An M8 bolt clamps a plastic deck onto a hollow frame rail and pulls with up to 3 kN. Left alone, it would squeeze the rail's walls together. Design the piece that prevents this.

The rail is stainless steel 316 tube, 25 mm outside with a 3 mm wall, lying level. The bolt passes upright through its axis. The rail will be drilled to suit your part, but by no more than 14 mm, as it also carries bending there. The deck, whose bolt hole is 11 mm, rests on the rail's top, so nothing may stand above it; a 16 mm washer sits against the underside. Your part gets welded to the rail at both ends, and the seam must be dressed flush.

Sea water all year. Forty pieces a year.

A plain bush through the full height of the rail carries the bolt's pull from the washer to the deck, past the tube's walls. It is 25 mm long, level with the rail's top and bottom.

The bore is 9 mm, to clear the M8 bolt. Outside it is 12.9 mm, for a 13 mm hole, which keeps within the limit and leaves a wall of almost 2 mm. The pull gives 3,000 / 67 = 45 MPa.

Each outer end has a 1.2 mm chamfer. It makes a groove for the weld, so the seam can be ground flush without grinding it away. At the bottom, even the narrow ring left at the end would see only 131 MPa if the weld carried nothing. At the top that ring is 10.5 mm across and lies inside the deck's 11 mm hole, so the deck rests on the weld and the rail beside it, and the weld must pass the pull to the bush. With a throat of 1.2 mm all round it sees 3,000 / (π × 12.9 × 1.2) = 62 MPa in shear, which 316 bears. But the chamfer makes a groove that deep only along the rail's crown. Toward the sides the round tube falls away, to 1.8 mm below the bush's end, and the groove alone has about 19 mm² against the rail: 3,000 / 19 = 158 MPa, above the 120 MPa or so at which 316 yields in shear. So the weld must fill the chamfer all round, and at the sides be built up on the tube to the same throat; there it is dressed level with the bush's end, not down to the tube.

It is turned from 316 bar, the rail's own metal, so the joint welds cleanly and doesn't start corrosion.

The model, in FreeCAD:

```python
"""Crush sleeve."""

import FreeCAD as App
import Part
from FreeCAD import Vector

RAIL_D = 25
CRUSH_SLEEVE_D = 13
CLEARANCE = {1.6: 1.8, 3: 3.4, 4: 4.5, 5: 5.5, 6: 6.6, 8: 9, 10: 11}


def section(corners):
    """Half the section of a round piece, through corners (r, z)."""
    points = [Vector(r, 0, z) for r, z in corners]
    return Part.Face(Part.makePolygon(points + points[:1]))


CRUSH_SLEEVE_R, WELD_CHAMFER = CRUSH_SLEEVE_D / 2 - 0.05, 1.2
CRUSH_SLEEVE = [(CLEARANCE[8] / 2, 0), (CRUSH_SLEEVE_R - WELD_CHAMFER, 0), (CRUSH_SLEEVE_R, WELD_CHAMFER),
                (CRUSH_SLEEVE_R, RAIL_D - WELD_CHAMFER), (CRUSH_SLEEVE_R - WELD_CHAMFER, RAIL_D), (CLEARANCE[8] / 2, RAIL_D)]


def make_crush_sleeve():  # it passes through the rail; the welds fill its chamfers and are dressed flush
    return section(CRUSH_SLEEVE).revolve(Vector(0, 0, 0), Vector(0, 0, 1), 360)


result = make_crush_sleeve()
Part.show(result)
```
